The front of our lifting oil tank is a double wall: a 4 mm liner that holds the oil and a 2 mm outer wall, both 304 stainless. By itself the liner would lean outward under the oil. I need a part that ties the two skins together, at 185 mm left and right of the tank's centre. That is two per tank, 120 a year.

Take the top of the tank's floor plate as datum. The gap between the skins is 72 mm. A 4 mm stringer, also 304, closes it 510 mm above the floor plate. The oil reaches from 42 to 527 mm above the datum, which is 30 mm over the overflow's sill while the pump runs, and weighs 800 kg/m³. The liner's straight front is 1,010 mm long, so each tie looks after a strip about 345 mm wide. The space between the skins is dry. All the parts round it are welded.

Each tie carries ½ x 800 x 9.81 x 0.485² x 0.345 = 318 N of oil thrust. This acts about 204 mm above the floor plate, which gives 65 N m at the foot.

A flat plate set on edge between the skins takes that in its stiff direction. It is 72 mm wide and 510 mm high, so it touches liner, wall, floor and stringer and can be welded to all four. The two skins and the rib then bend as one box. Even without help from the skins, the rib sees only 65,000 / (4 x 72² / 6) = 19 MPa.

Strength would allow thinner sheet. I keep 4 mm because the liner and stringer have it too, so the rib comes from the same sheet. The steel is 304, as in the parts it is welded to. The outline is a plain rectangle, cut by laser, with no bends or holes, and the same piece serves both places.

The model, in OpenSCAD:

```openscad
// Tank rib, drawn at its height in the machine: the top of the tank's floor plate is at z = 448.
// The outer wall is at y = -828 and the liner at y = -756; x = 0 is the middle of the rib's thickness.

$fn = 96;

SHEET = 2;
TANK_FRONT = -832;
TANK_TOP = 989;
TANK_BOTTOM = 436;
BATH_FRONT = -752;
BATH_T = 4;
TANK_FLOOR = 12;
RIM_H = 31;

function about(half, middle = 0) = [middle - half, middle + half];

module block(xs, ys, zs) {
    translate([xs[0], ys[0], zs[0]])
        cube([xs[1] - xs[0], ys[1] - ys[0], zs[1] - zs[0]]);
}

module tank_rib() {
    block(
        about(BATH_T / 2),
        [TANK_FRONT + 2 * SHEET, BATH_FRONT - BATH_T],
        [TANK_BOTTOM + TANK_FLOOR, TANK_TOP - RIM_H]
    );
}

tank_rib();
```
